Bearing holder for the closed end of a chain axle; three a machine, 120 a year.

From the chain's middle outward: the side plate's inner face is at 20 mm, and the plate is about 12 mm thick. It will be bored to suit you, up to 40 mm. The axle's shoulder is at 22 mm, with a 6002 bearing (15 × 32 × 9) against it, so the bearing ends at 31 mm. The inside of the hood is at 43.5 mm. The axle must keep 0.25 mm of end float at this end. The bearing's turning ring is about 20.5 mm across.

Worst radial load is 1,120 N. Water and grit must not get in from outside.

A blind cup keeps the outside out without another seal. It is turned from 6061, 37.95 mm outside for a 38 mm bore, with a 32 mm seat for the bearing. The seat's floor lies at 31.25 mm, which gives the 0.25 mm of float. Behind it a relief, 26 mm wide and 2 mm deep, keeps the turning ring off the floor. The end is solid to 39 mm, 4.5 mm short of the hood.

Only 3 mm of wall surrounds the bearing. A press fit in the plate would squeeze it onto the outer ring, so the cup is a sliding fit and is bonded with retaining compound. The load is light for the seat: 1,120 / (32 × 9) = 3.9 MPa.

A 44 mm flange, 2 mm thick, rests on the plate's inner face. It sets the depth while the compound cures and takes any outward push of the axle.

CAD program (CadQuery, mm):

```python
"""Small housing. z is measured from the chain's middle. It is bonded in with retaining compound, as a press fit would close its thin seat."""

import cadquery as cq

LEAD_IN = 0.5  # chamfer on turned edges and on the mouths of seats
SLIP = 0.05  # comes off a spigot or shaft that slides into its bore
B6002 = (15, 32, 9)
SIDE_Y = (20, 32)
AXLE_SHOULDER = 22
CUP_D = 38
CUP_FLANGE = 44
CUP_END = 39
CUP_RELIEF = (26, 2)
AXLE_FLOAT = 0.5

CUP_IN = SIDE_Y[0] - 2
JOURNAL_END = AXLE_SHOULDER + B6002[2]
CUP_FLOOR = JOURNAL_END + AXLE_FLOAT / 2

# flange and spigot
cup = (
    cq.Workplane("XY", origin=(0, 0, CUP_IN))
    .circle(CUP_FLANGE / 2)
    .extrude(SIDE_Y[0] - CUP_IN)
    .edges("%CIRCLE")
    .chamfer(LEAD_IN)
    .faces(">Z")
    .workplane()
    .circle((CUP_D - SLIP) / 2)
    .extrude(CUP_END - SIDE_Y[0])
    .faces(">Z")
    .edges()
    .chamfer(LEAD_IN)
)

# bearing seat
cup = (
    cup.faces("<Z")
    .workplane()
    .hole(B6002[1], CUP_FLOOR - CUP_IN)
    .faces("<Z")
    .edges(cq.selectors.RadiusNthSelector(0))
    .chamfer(LEAD_IN)
)

# relief behind the bearing
cup = (
    cup.faces("<Z")
    .workplane()
    .hole(CUP_RELIEF[0], CUP_FLOOR + CUP_RELIEF[1] - CUP_IN)
    .edges(cq.selectors.RadiusNthSelector(0))
    .edges("<Z")
    .chamfer(LEAD_IN)
)

result = cup
```
